- Swinging beam that carries two steered wheels beside a 2.9 kg rover. Left and right should be the same part.
- Datum: pivot on the body wall; x outward, y along the beam, z up.
- Pivot: steel sleeve 7 across, ending at x = 19 under a 9 mm washer. It stands in a fixed spigot 22 across that ends at x = 5. The spigot has a 100 degree notch at the top and lead windows at y = ±7.4.
- Swing: 40 degrees each way, then a stop.
- Steering servos at (41.5, ±80), shafts down, long side across: body 40.4 x 20, flange 56 x 19 x 2.5 with its lower face at z = -1, holes 48 x 10.
- Leads: two from each end to the windows; plugs 2.4 x 7.7 x 14 already fitted.
- Load: 17 N on one wheel, from any side; the ground is 117 below the pivot.
- A cover on the wall stands out 1.8. Round the pivot, four screw heads 5.6 across, at y = ±13 and z = -10 and 16, stand out 2.4.
- A cable cover 2 thick closes the beam's underside, held by two 2.9 tapping screws at (14.6, ±42).
- Sandy, dry. 20 a year.

Twist matters most. A side force of 17 N at the ground acts 115 mm below the beam's middle and twists it with 1,955 N mm. The beam is therefore printed solid in PLA, 15 x 13 mm, with a single lead groove of 4.4 x 7 mm in its underside. It lies lengthwise on the bed, so the layers run through beam and servo frames.

Its inner face is at x = 3, which passes the wall cover by 1.2 mm and the screw heads by 0.6 mm. Being symmetrical end to end, it fits either side.

A printed hole is not true enough for a pivot, so the bore is drilled to 7.1 mm and runs on 13.2 mm of the sleeve, with 0.2 mm play at each face. A skirt surrounds the spigot. Its 20 degree key in the 100 degree notch gives 40 degrees each way.

Against sand, the hub is closed above the sleeve: a 3 mm hole in its top, at x = 13, would open straight into the bore, where grit would wear or jam it. The pivot runs dry and needs no oil.

Slits in the hub let leads be laid in sideways. At each end a slanted tunnel passes the servo's plug into the groove.

CAD program (CadQuery, mm):

```python
"""Side bogie. A bar with a lead groove below and a servo cradle at each end; one shape serves both sides."""

import math
import cadquery as cq

TRACK = 203
FRONT_BASE = 160
DRUM_R = 44.5
RIB_H = 1.5
AXLE_Z = DRUM_R + RIB_H
WALL = 3  # of the body
PIVOT_Z = 117
SIDE_SWING = 40
SERVO_X = (-10.2, 30.2)
SERVO_W = 20
FLANGE_X, FLANGE_W, FLANGE_T = (-18, 38), 19, 2.5
SERVO_HOLES = [(x, y) for x in (-14, 34) for y in (-5, 5)]  # 48 x 10
HORN_Z = (14.5, 16.5)
FIT = 0.3
PILOT = 2.3
ARM_Z = (50.5, 58)
BEAM_X, BEAM_Z = (3, 18), (-8.5, 4.5)
GROOVE_X, GROOVE_D = (7, 11.4), 7  # just takes two leads: the rest of the beam is solid, against twist
CRADLE_X, CRADLE_W, CRADLE_BAR, TUCK = (-38.5, 19.5), 25, 1, 0.65  # a side servo's flange is tucked under the bar
SERVO_SEAT = AXLE_Z + ARM_Z[1] + HORN_Z[0] - PIVOT_Z
BOGIE_HUB_R, BOGIE_RING_X, BOSS_R, BOSS_X = 13, (0.8, 7), 7.5, 19.5
HOOD_Z = 14
SIDE_COVER_SCREW = (14.6, 42)
SPIGOT_R, SPIGOT_L, RUN = 11, 5, 0.25
STOP_R = 7
STOP_X = 2
STOP_ANGLE = 50
BEARING_T = 3
SLEEVE_L = 25
SLEEVE_HOLE = 7.1
END_PLAY = 0.2
SLEEVE_X = (-WALL - BEARING_T, SLEEVE_L - WALL - BEARING_T)
WASHER_D = 9
HUB_WINDOW_Y, HUB_WINDOW_Z, SLIT_W, RAMP_Y = (5.2, 10.2), (-5.7, 2.7), 1.6, 19
BODY_W = 120
WINDOW_Y = 7.4
UP = (0, 0, 1)
DOWN = (0, 0, -1)
OUT = (1, 0, 0)
IN = (-1, 0, 0)
SIDES = (-1, 1)


def block(x, y, z):
    """A block between two values on each axis."""
    size = abs(x[1] - x[0]), abs(y[1] - y[0]), abs(z[1] - z[0])
    return cq.Workplane("XY").box(*size, centered=False).translate((min(x), min(y), min(z)))


def bore(body, places, way, d, depth, lead_in=0.0):
    for p in places:
        body = body.cut(cq.Solid.makeCylinder(d / 2, depth, cq.Vector(*p), cq.Vector(*way)))
        if lead_in:
            body = body.cut(cq.Solid.makeCone(d / 2 + lead_in, d / 2, lead_in, cq.Vector(*p), cq.Vector(*way)))
    return body


def about(width, centre=0.0):
    return centre - width / 2, centre + width / 2


def polar(r, degrees):
    return r * math.cos(math.radians(degrees)), r * math.sin(math.radians(degrees))


def profile(x, points, width):
    """A prism along X from x, drawn in Y and Z."""
    return cq.Workplane("YZ", origin=(x, 0, 0)).polyline(points).close().extrude(width)


def sector(x, radii, middle, half, width):
    wedge = profile(x, [(0, 0), *[polar(2 * radii[1], middle + k * half) for k in (-1, 0, 1)]], width)
    return cq.Workplane("YZ", origin=(x, 0, 0)).circle(radii[1]).circle(radii[0]).extrude(width).intersect(wedge)


SIDE_AXIS = (TRACK / 2 - BODY_W / 2, FRONT_BASE / 2)


def cradle(x, y):
    """The frame round a steering servo whose shaft stands at x, y."""
    return block((x + CRADLE_X[0], x + CRADLE_X[1]), about(CRADLE_W, y), BEAM_Z).edges("|Z").fillet(2)


def cradle_pockets(body, x, y):
    seat, inner = SERVO_SEAT - FLANGE_T, x + CRADLE_X[0]
    for pocket in (
        block((x - SERVO_X[1] - FIT, x - SERVO_X[0] + FIT + TUCK), about(SERVO_W + 2 * FIT, y), (BEAM_Z[0], HOOD_Z)),
        block((inner + CRADLE_BAR, x - FLANGE_X[0] + FIT), about(FLANGE_W + 2 * FIT, y), (seat, HOOD_Z)),
        block((inner, x), about(FLANGE_W + 2 * FIT, y), (seat, BEAM_Z[1])),
        block((inner, x - FLANGE_X[0]), about(2.2, y), (seat - 2.5, seat)),
        block((x, x + CRADLE_X[1]), about(FLANGE_W + 2 * FIT, y), (seat + 1.5, HOOD_Z)),
    ):
        body = body.cut(pocket)
    body = bore(body, [(x - a, y + b, seat) for a, b in SERVO_HOLES], DOWN, PILOT, seat - BEAM_Z[0], 0.4)
    body = bore(body, [(x - a, y + b, BEAM_Z[0]) for a, b in SERVO_HOLES], UP, PILOT, 1, 0.6)
    mouth = (
        cq.Workplane("XY", origin=(x - sum(SERVO_X) / 2, y, seat))
        .rect(SERVO_X[1] - SERVO_X[0] + 2 * FIT + 1.2, SERVO_W + 2 * FIT - 0.2)
        .extrude(-0.6, taper=45)
    )
    return body.cut(mouth)


def bogie_hub(flat_z):
    """The boss at the pivot, flat on the side of the cable cover."""
    return (
        cq.Workplane("XY")
        .polyline([(BOGIE_RING_X[0], 0), (BOSS_X, 0), (BOSS_X, BOSS_R - 1), (BOSS_X - 1, BOSS_R), (15, BOSS_R + 0.3), (10, 9.8),
                   (BOGIE_RING_X[1], BOGIE_HUB_R - 0.6), (BOGIE_RING_X[1] - 1, BOGIE_HUB_R), (BOGIE_RING_X[0], BOGIE_HUB_R)])
        .close()
        .revolve(360, (0, 0, 0), (1, 0, 0))
        .cut(block((BOGIE_RING_X[1], BEAM_X[1] + 0.2), about(30), (flat_z, 4 * flat_z)))
    )


def bogie_socket(body, swing, face):
    """The bore that runs on the axle's sleeve, the skirt round the bearing with its stop key, and the leads' ways; face is the grooved side of the beam."""
    floor, way = SPIGOT_L + END_PLAY, math.copysign(1, face)
    bottom, deep = face - way * GROOVE_D, HUB_WINDOW_Z[way < 0]
    body = bore(body, [(BOGIE_RING_X[0], 0, 0)], OUT, 2 * (SPIGOT_R + RUN), floor - BOGIE_RING_X[0], 0.4)
    for s in SIDES:  # each lead is laid in on edge through a slit, so that no plug is threaded round the corner
        ramp = [(HUB_WINDOW_Y[0], face), (HUB_WINDOW_Y[0], deep), (HUB_WINDOW_Y[1] + 2, deep), (RAMP_Y, bottom), (RAMP_Y, face)]
        body = (
            body.cut(block((floor, GROOVE_X[0]), [s * y for y in HUB_WINDOW_Y], HUB_WINDOW_Z))
            .cut(block((BOGIE_RING_X[0], GROOVE_X[0]), about(SLIT_W, s * WINDOW_Y), (0, way * BOGIE_HUB_R)))
            .cut(profile(GROOVE_X[0], [(s * a, b) for a, b in ramp], GROOVE_X[1] - GROOVE_X[0]))
        )
    body = body.union(sector(STOP_X, (STOP_R, SPIGOT_R + 1), 90, STOP_ANGLE - swing, floor - STOP_X + 0.5))
    body = bore(body, [(floor, 0, 0)], OUT, SLEEVE_HOLE, BOSS_X, 0.4)
    return bore(body, [(BOSS_X, 0, 0)], IN, WASHER_D + 2 * FIT, BOSS_X - SLEEVE_X[1] + END_PLAY)


x, y = SIDE_AXIS
end, hood_w, roof = y - CRADLE_W / 2, GROOVE_X[1] + 2 - BEAM_X[0], HOOD_Z - 1.6
sill = SERVO_SEAT - FLANGE_T  # level with the flange's seat, so that a plug can tip into the tunnel under the hood's roof

p = block(BEAM_X, (-y, y), BEAM_Z).edges("|Y and >Z").chamfer(1)
p = p.union(bogie_hub(BEAM_Z[0]))
for s in SIDES:
    p = p.union(cradle(x, s * y))
    # over the steering servo's lead
    outline = [(end - 13, 0), (y + CRADLE_W / 2 - 2, 0), (y + CRADLE_W / 2 - 2, HOOD_Z - 3), (y, HOOD_Z - 3),
               (y - 2, HOOD_Z), (end - 3, HOOD_Z), (end - 9.5, BEAM_Z[1]), (end - 13, BEAM_Z[1])]
    hood = (
        profile(BEAM_X[0], [(s * a, b) for a, b in outline], hood_w)
        .edges(cq.selectors.NearestToPointSelector((BEAM_X[0] + hood_w / 2, s * (end - 9.5), BEAM_Z[1])))
        .fillet(5)
    )
    hood_end = (
        block((BEAM_X[0], BEAM_X[0] + hood_w), about(5, s * (y + CRADLE_W / 2 - 2.5)), (BEAM_Z[1], HOOD_Z - 1))
        .edges("|Z")
        .fillet(2)
    )
    p = p.union(hood).union(hood_end)
p = bogie_socket(p, SIDE_SWING, BEAM_Z[0])
for s in SIDES:
    p = cradle_pockets(p, x, s * y)
    # the groove, and a slanted tunnel that passes the steering servo's plug
    tunnel = [(RAMP_Y, BEAM_Z[0]), (end - 6, BEAM_Z[0]), (end, sill), (end + 3, sill), (end + 3, roof), (end - 2, roof),
              (end - 12.5, BEAM_Z[0] + GROOVE_D), (RAMP_Y, BEAM_Z[0] + GROOVE_D)]
    p = p.cut(profile(GROOVE_X[0], [(s * a, b) for a, b in tunnel], GROOVE_X[1] - GROOVE_X[0]))
p = bore(p, [(SIDE_COVER_SCREW[0], s * SIDE_COVER_SCREW[1], BEAM_Z[0]) for s in SIDES], UP, PILOT, 9, 0.3)

result = p
```
